Inside the nose of a puller's screw, a hardened point (58 HRC) stands still while the screw turns and pushes on it with 25 kN. The screw itself is only about 34 HRC, and sliding would soon wear it. Please design the piece that goes between them and takes the rubbing. It has to turn with the screw.

Depths count from the nose's end face. The bore is 9 mm in diameter and ends in a drilled cone of 118 degrees, whose tip is 15.5 mm deep. The point's flat ground face, 8.8 mm across with a 0.1 mm chamfer, lies at 10 mm. The joint gets MoS2 paste when it is put together and has to live on that between services. The piece drops in loose and should tap out again. One per tool makes 10,000 a year.

The disc can turn with the screw without a key if its back grips better than its face drags. Its back is therefore a 118 degree cone from 4 mm diameter outward, which sits on the drilled floor. At a friction of 0.12 it grips with about 11.7 N m, against 0.12 x 25 kN x 3.0 mm = 9.0 N m of drag on the face.

The face carries 25 kN on 51 mm2, or 490 MPa. That is high for sliding steel, so the disc is 100Cr6 at 62 HRC, ground on that face, and its life has to be tested. A pocket 2 mm across and 1 mm deep stores paste. A cross groove, 0.6 mm wide and 0.5 mm deep, wipes it over the point's face twice a turn.

The disc is cold headed with its pocket, then slotted, hardened, ground, tumbled to break the groove's edges, and blackened. At 8.8 mm it is loose in the bore.

CAD program (CadQuery, mm):

```python
"""Thrust disc."""

import math
import cadquery as cq

SEAT_D, SEAT_L = 9, 10  # greased bore for the centre point, up to the face of the thrust disc
SEAT_DEPTH, DRILL_ANGLE = 15.5, 118  # the bore ends in the drill's cone
STEM_D = SEAT_D - 0.2  # diameter of this disc, and of the point where they meet
POINT_CHAMFER = 0.1  # round both ground thrust faces
BACK_D = 4  # its back is a cone from here outward, which grips the bore's floor so that it turns with the screw
POCKET_D, POCKET_H = 2, 1  # holds the paste
FEED_W, FEED_H = 0.6, 0.5  # cross groove that wipes the paste over the point's face


def seat_floor(d):
    """Radius and depth of the bore's conical floor where it is d across."""
    return d / 2, SEAT_DEPTH - d / 2 / math.tan(math.radians(DRILL_ANGLE / 2))


disc = (
    cq.Workplane("XZ")
    .polyline([(0, SEAT_L), (STEM_D / 2, SEAT_L), seat_floor(STEM_D), seat_floor(BACK_D), (0, seat_floor(BACK_D)[1])])
    .close()
    .revolve(360, (0, 0), (0, 1))
    .faces("<Z")
    .edges()
    .chamfer(POINT_CHAMFER)
)

face = cq.Workplane("XY", origin=(0, 0, SEAT_L))
pocket = face.circle(POCKET_D / 2).extrude(POCKET_H)
groove = face.rect(SEAT_D, FEED_W).extrude(FEED_H)

result = disc.cut(pocket).cut(groove)
```
